- Keeps the battery against the back plate inside an exoskeleton's backpack.
- Battery: 172 mm wide, 112 high, 40 deep, 1.5 kg, lying flat on the plate. Ribs carry its weight from below.
- Plate: four M4 threads, 103 mm to each side of the battery's middle, 1 mm below and 25 mm above its centre.
- A foam lining, 3 mm thick, goes between strap and battery and should be squeezed by about a third.
- Room: 112 mm to each side of the middle at the plate. The lid slopes in, and leaves 92 mm at 50 mm off the plate.
- Shock when the frame is set down hard: 10 g, so 150 N away from the plate.
- A dealer changes the battery with one key.
- 100 a year.

A webbing strap would stretch and let the battery knock. A bent sheet bridge sets the squeeze by its own size: it stands 2 mm off the battery at both sides and over the top, so the 3 mm foam is pressed to 2 and takes up the play.

I use 5052-H32, 2 mm thick, which takes an inside bend radius of 2 mm. Four right-angle bends make the bridge with a foot at each end. The strap is 42 mm wide, so that the two screws of a foot, 26 mm apart, keep 8 mm to the edge. The holes are 4.5 mm for M4, and the corners are rounded to 3.

In a shock each foot is pulled with 75 N, 14 mm from its screws. Across the two holes that gives 75 × 14 / 22 = 48 MPa, a quarter of yield. The top can be bent harder: with the load spread over the battery's width and the top's ends taken as free to turn, its middle sees at most 75 × (89 − 43) / 28 = 123 MPa, under two thirds of yield, so it holds too. The feet end at 111 mm from the middle, just inside the room, and all four screws face the open side.

The part in CadQuery (millimetres):

```python
"""Battery strap. X runs across the battery, Y off the plate, Z along the battery's height.

The origin lies on the plate, midway between the screws and 12 mm above the battery's centre.
The heights 45, 71 and 58 below count from a point 46 mm under that centre.
"""

import cadquery as cq

BATTERY = (172, 112, 40)
BATTERY_SCREWS = [(x, y) for x in (-103, 103) for y in (45, 71)]
CLEAR = {3: 3.4, 4: 4.5, 5: 5.5, 6: 6.6}

BATTERY_STRAP_Y, BATTERY_PLAY = 58, 2
WIDTH, T, INSIDE = 42, 2, 2  # strip width, thickness and inside bend radius
END = 111
SIDE = BATTERY[0] / 2 + BATTERY_PLAY  # inner face of each side
TOP = BATTERY[2] + BATTERY_PLAY  # underside of the top


def bends(part, corners):
    """The edges across the strip at these (x, y) corners, on both sides."""
    return part.edges("|Z").filter(
        lambda e: any(
            abs(abs(e.Center().x) - x) < 0.01 and abs(e.Center().y - y) < 0.01
            for x, y in corners
        )
    )


# The strip seen on its edge
part = (
    cq.Workplane("XY")
    .polyline(
        [
            (-END, 0),
            (-SIDE, 0),
            (-SIDE, TOP),
            (SIDE, TOP),
            (SIDE, 0),
            (END, 0),
            (END, T),
            (SIDE + T, T),
            (SIDE + T, TOP + T),
            (-SIDE - T, TOP + T),
            (-SIDE - T, T),
            (-END, T),
        ]
    )
    .close()
    .extrude(WIDTH / 2, both=True)
)
part = bends(part, [(SIDE, 0), (SIDE + T, TOP + T)]).fillet(INSIDE + T)
part = bends(part, [(SIDE + T, T), (SIDE, TOP)]).fillet(INSIDE)

# The edges through the thickness at the strip's ends
part = part.faces("<X or >X").edges("|Y").fillet(3)

screw_holes = (
    cq.Workplane("XZ")
    .pushPoints([(x, y - BATTERY_STRAP_Y) for x, y in BATTERY_SCREWS])
    .circle(CLEAR[4] / 2)
    .extrude(-T)
)

result = part.cut(screw_holes)
```
